Three 1.3 mm wires, side by side, leave a small servo's plastic case through its end wall, and something must hold them there so that a tug does not reach their solder joints, and keep out coarse dust. The wall is 1.07 mm thick; its notch is 5.5 mm wide with 1 mm corner radii and its top 1.45 mm above the wires' axis, open downward until a flat lid closes it 1.6 mm below that axis. The part is fitted to the lead beforehand and enters the notch from below; 100,000 a year, at 0 to 40 °C.

Squeezing something soft between wires, notch and lid both grips and closes the gap, so this is moulded in NBR rubber.

The slot for the wires is 3.6 × 1.0 mm, against 3.9 × 1.3 mm for the three together. The neck is 5.6 mm wide in the 5.5 mm notch. Its sides are thus moulded 1.0 mm thick and have 0.8 mm of room, a squeeze of 20%. The lid presses the bottom up by another 0.05 mm.

Friction alone should not take a tug, so the grommet is bonded to the lead. A flange 0.9 mm thick on each side of the wall overlaps the notch by 0.6 mm at the sides and top. The flanges end flat at the bottom, level with the neck, because the lid lies under the inner one. The neck between them is 1.15 mm long, so it slips over the 1.07 mm wall from below.

The model, in CadQuery:

```python
"""Grommet."""

import cadquery as cq

FLOOR_Z = 1.3
PLAY = 0.05
LEAD_D, LEAD_Z = 1.3, 2.9
GROMMET_WALL, GROMMET_FLANGE, GROMMET_LIP, GROMMET_R = 0.8, 0.9, 0.6, 1
NOTCH_W, NOTCH_Z = 3 * LEAD_D + 2 * GROMMET_WALL, LEAD_Z + LEAD_D / 2 + GROMMET_WALL
GRIP_W, GRIP_H = 3 * LEAD_D - 0.3, LEAD_D - 0.3  # lead, notch and lid squeeze the grommet's wall by 20%
GROMMET_NECK = 1.15


def notch(x, length, grow=0, bottom=0):
    """The outline of the lead's notch, extruded along x, with the lead at z = 0."""
    height = NOTCH_Z + grow - bottom
    return (
        cq.Workplane("YZ", origin=(x, 0, bottom + height / 2 - LEAD_Z))
        .rect(NOTCH_W + 2 * grow, height)
        .extrude(length)
        .edges("|X and >Z")
        .fillet(GROMMET_R + grow)
    )


# Bonded on the lead. It slides into the tub's notch, where the lid squeezes it and its flanges take a pull
bottom = FLOOR_Z - PLAY
grommet = notch(0, GROMMET_NECK, PLAY, bottom)
for x in (-GROMMET_FLANGE, GROMMET_NECK):
    grommet = grommet.union(notch(x, GROMMET_FLANGE, GROMMET_LIP, bottom))
grip = cq.Workplane("YZ").slot2D(GRIP_W, GRIP_H).extrude(GROMMET_NECK + GROMMET_FLANGE, both=True)

result = grommet.cut(grip)
```
